A robot's screwdriver runs up and down on a 12 mm guide rail, 295 long with M3 holes every 25, and this part carries that rail. Heights are from the top of the nose bracket, widths from the bit's centre line. A plate behind, from 197 to 313 up, holds the part by M4 threads at (±20, 208 and 296). The nose bracket hangs from its rear face by M4 screws at (±13, 23) and 3 mm dowels at (±13, 8). A depth stop bolts to its right edge with two M4 screws at 82.5 and 91.5. A cylinder bracket begins 28 to the right. A push of 10 N fore and aft at the lower end may move it 0.25 mm. 300 are needed each year.

The part hangs almost 197 mm below its support, so its thickness decides how still the nose stands. At 54 x 8 mm in 6061, 10 N at the lower end moves it 10 x 196.5³ / (3 x 69,000 x 2,304) = 0.16 mm, and the steel rail stiffens it further. The 8 mm also leaves 2 mm on each side of the M4 threads in the right edge.

It is milled from plate. Six M3 threads take every other rail hole from both ends. Two pressed 3 mm pins, 7.5 mm from the centre line, give the rail a straight edge to lie against, which costs less than milling a lip 300 long.

The four M4 heads are sunk in the front. The lower end stops 0.5 mm above the nose bracket, so the bracket's height comes from its dowels and not from this edge.

CAD program (FreeCAD, mm):

```python
"""Slide plate."""

import FreeCAD as App
import Part
from FreeCAD import Vector
from math import radians, tan

PITCH = {2: 0.4, 3: 0.5, 4: 0.7, 5: 0.8, 6: 1.0, 8: 1.25, 10: 1.0}  # ISO 261; M10 is fine
CLEARANCE = {2: 2.4, 3: 3.4, 4: 4.5, 5: 5.5, 6: 6.6, 8: 9}  # ISO 273 medium
COUNTERBORE = {3: 6.5, 4: 8, 5: 9.5, 8: 14}
COUNTERBORE_DEPTH = {3: 3, 4: 4.2, 5: 5.2, 8: 8.2}
DOWEL_SEAT = {2: 1.98, 3: 2.98, 4: 3.98, 6: 5.98}  # reamed for a press on ISO 2338 m6
SLIDE_BACK = 66
SLIDE_FRONT = 58
SLIDE_HALF = 27
HEAD_TOP = 313
FLOAT_RAIL_Z = 162
FLOAT_RAIL_L = 295
STOP_LOW = 78
STOP_TOP = 96
SLIDE_LOW = 0.5
RIGHT = (1, 0, 0)
FRONT = (0, -1, 0)


def grid(us, vs):
    return [(u, v) for u in us for v in vs]


def both(u):
    return (-u, u)


def spots(way, level, points):
    """Places on a face that looks along way; points are its two other coordinates."""
    k = [abs(w) for w in way].index(1)
    return [(Vector(*p[:k], level, *p[k:]), Vector(*way)) for p in points]


def sunk(places, depth):
    return [(point - way * depth, way) for point, way in places]


def block(x0, x1, y0, y1, z0, z1):
    return Part.makeBox(x1 - x0, y1 - y0, z1 - z0, Vector(x0, y0, z0))


def holes(part, places, d, depth):
    return part.cut([Part.makeCylinder(d / 2, depth, point, way * -1) for point, way in places])


def drilled(part, places, d, depth):
    """Blind holes that end in the drill's point."""
    part = holes(part, places, d, depth)
    tip = d / 2 / tan(radians(70))
    return part.cut([Part.makeCone(d / 2, 0, tip, point, way * -1) for point, way in sunk(places, depth)])


def tapped(part, places, d, depth):
    part = drilled(part, places, round(d - PITCH[d], 1), depth + 2 * PITCH[d])
    return holes(part, places, d, depth)


def cleared(part, places, d, depth):
    return holes(part, places, CLEARANCE[d], depth)


def counterbored(part, places, d, depth):
    part = cleared(part, places, d, depth)
    return holes(part, places, COUNTERBORE[d], COUNTERBORE_DEPTH[d])


def rail_holes(length, pitch):
    count = int((length - 12) // pitch) + 1
    return [(k - (count - 1) / 2) * pitch for k in range(count)]


def rail_screws(length, pitch):
    """Every other hole from both ends takes a screw."""
    ys = rail_holes(length, pitch)
    return [y for k, y in enumerate(ys) if min(k, len(ys) - 1 - k) % 2 == 0]


SLIDE_XZ = grid(both(20), (208, 296))
UPSTAND_SCREW_XZ = grid(both(13), [23])
UPSTAND_DOWEL_XZ = grid(both(13), [8])
FLOAT_DATUM_XZ = grid([7.5], (45, 280))
STOP_BLOCK_YZ = grid([(SLIDE_BACK + SLIDE_FRONT) / 2], (STOP_LOW + 4.5, STOP_TOP - 4.5))
FLOAT_RAIL_XZ = grid([0], [FLOAT_RAIL_Z + y for y in rail_screws(FLOAT_RAIL_L, 25)])


def make_slide_plate():
    t = SLIDE_BACK - SLIDE_FRONT
    plate = block(*both(SLIDE_HALF), SLIDE_FRONT, SLIDE_BACK, SLIDE_LOW, HEAD_TOP)
    plate = counterbored(plate, spots(FRONT, SLIDE_FRONT, SLIDE_XZ), 4, t)
    plate = holes(plate, spots(FRONT, SLIDE_FRONT, FLOAT_RAIL_XZ), 3, t)
    plate = holes(plate, spots(FRONT, SLIDE_FRONT, UPSTAND_SCREW_XZ), 4, t)
    plate = holes(plate, spots(FRONT, SLIDE_FRONT, UPSTAND_DOWEL_XZ + FLOAT_DATUM_XZ), DOWEL_SEAT[3], t)
    plate = tapped(plate, spots(RIGHT, SLIDE_HALF, STOP_BLOCK_YZ), 4, 12)
    return plate.removeSplitter()


result = make_slide_plate()
Part.show(result)
```
